A vertical spindle drives a mixer's tray round a small circle at up to 2,500 rpm. A larger weight near its top pulls harder than the tray and leaves a tilting couple. This second weight, at the spindle's foot, has to remove both the excess pull and that couple. It must supply 2.2 kg mm about the spindle's axis, on the same side as the crank journal.

Measure from the shoulder where the spindle steps down from 17 mm. Below it is a tail of 14.98 mm diameter, 10 mm long. The tail has a flat 0.5 mm deep, centred 5 mm below the shoulder, on the side away from the journal. A hex key can reach it through a 6 mm hole in line with the flat.

The weight turns in a round chamber of 76 mm diameter, which reaches from 2 mm above the shoulder to 12 mm below it. It is dry inside. We need 2,000 a year.

What counts here is moment in a small chamber, so the material is mild steel: aluminium would need nearly three times the thickness. The weight is laser cut from 10 mm plate, drilled, tapped and zinc plated. Its bore is left small and reamed to 15 H7 after plating, which gives 0.02 to 0.04 mm of play on the tail: neither laser nor drill holds that, and zinc would fill most of it. The bare steel in the bore is safe in the dry chamber.

Its shape is a 150° sector of 36 mm radius, which leaves 2 mm to the chamber's wall. The moment is ⅔ × 36³ × sin 75° × 10 mm × 7.85 g/cm³ = 2.36 kg mm. The part of the hub behind the axis takes off 0.17, which leaves 2.2 kg mm. The 10 mm thickness matches the tail and leaves 2 mm free above and below.

The hub is 30 mm across, just enough on the light side for 7.5 mm of M5 thread. A set screw there bears on the flat and so fixes the angle too. At 2,500 rpm the weight pulls with 0.0022 × 262² = 151 N, away from the screw's side, which presses the screw harder onto its flat.

CAD program (CadQuery, mm):

```python
"""Lower weight. Its lower face is z = 0; its upper face, z = 10, meets the spindle's shoulder. The crank journal lies towards +Y."""

import math

import cadquery as cq

TAIL_D = 15
WEIGHT_ANGLE = 150
LOWER_R, LOWER_HUB, LOWER_T = 36, 30, 10  # opposite the counterweight: the two cancel force and couple of the tray with 50 half-full tubes


def sector(radius, hub):
    start = math.radians(90 - WEIGHT_ANGLE / 2)
    c, s = math.cos(start), math.sin(start)
    return (
        cq.Workplane("XY")
        .moveTo(hub / 2 * c, hub / 2 * s)
        .lineTo(radius * c, radius * s)
        .threePointArc((0, radius), (-radius * c, radius * s))
        .lineTo(-hub / 2 * c, hub / 2 * s)
        .threePointArc((0, -hub / 2), (hub / 2 * c, hub / 2 * s))
        .close()
    )


weight = (
    sector(LOWER_R, LOWER_HUB)
    .extrude(LOWER_T)
    .edges("|Z")
    .fillet(4)
    .faces(">Z")
    .workplane(origin=(0, 0, 0))
    .hole(TAIL_D)
)
weight = weight.cut(
    cq.Workplane("XZ").center(0, LOWER_T / 2).circle(2.5).extrude(LOWER_HUB)
)

result = weight
```
